Each side rail of the robot stands on two brackets, and each bracket needs a foot that ties it to the hull wall. One foot design should serve all four places, which makes 120 a year.

Take the centre of the hull's screw pattern as datum. The wall has four M6 threads at ±16 mm along the hull and ±20 mm in height. The brackets are upright plates of 3 mm 304 stainless, with a root edge 52 mm long. They sit higher toward the rear, as the rail does: the root edge runs from 27 mm below the datum to 25 mm above it at the front, and from 23 mm below to 29 mm above at the rear. The rear bracket is a single plate on the centre; the front one is a pair, 5 mm to either side.

People lift the robot by the rail. That puts 223 N on a bracket, 136 mm out from the wall. The two feet of a rail are 328 mm apart and are joined to it before it is mounted. Rain and mud reach everything here.

The lifting load is 223 × 0.136 = 30 N m. Lifting tips the foot about its upper edge, 50 mm above the lower screws, so each of those pulls about 300 N.

A flat plate is enough: 52 × 60 mm, laser-cut from 3 mm 304, the same steel as the brackets, so it welds to them directly. With the single bracket, 300 N acts 14.5 mm from the plate's root. On a strip about 30 mm wide that bends the foot to roughly 100 MPa, about half the steel's yield.

The 60 mm height covers the whole root of the bracket, so the weld can run its full length. The holes are 7 mm for M6. That gives 0.5 mm each way, because two feet welded to one rail will not land exactly on their threads.

The part in OpenSCAD (millimetres):

```openscad
// Rail foot.

$fn = 96;

RAIL_PLATE_T = 3;
RAIL_SCREWS = [for (x = [-16, 16], y = [-20, 20]) [x, y]];
RAIL_SCREW_D = 7;
FOOT_SIZE = [52, 60];
CORNER_R = 5;
eps = 0.01;

module rounded_rect(size, r) {
    offset(r = r)
        square([size[0] - 2 * r, size[1] - 2 * r], center = true);
}

module drill(d, centres, a, b) {
    for (centre = centres)
        translate([centre[0], centre[1], a - eps])
            cylinder(d = d, h = b - a + 2 * eps);
}

difference() {
    linear_extrude(height = RAIL_PLATE_T)
        rounded_rect(FOOT_SIZE, CORNER_R);
    drill(RAIL_SCREW_D, RAIL_SCREWS, 0, RAIL_PLATE_T);
}
```
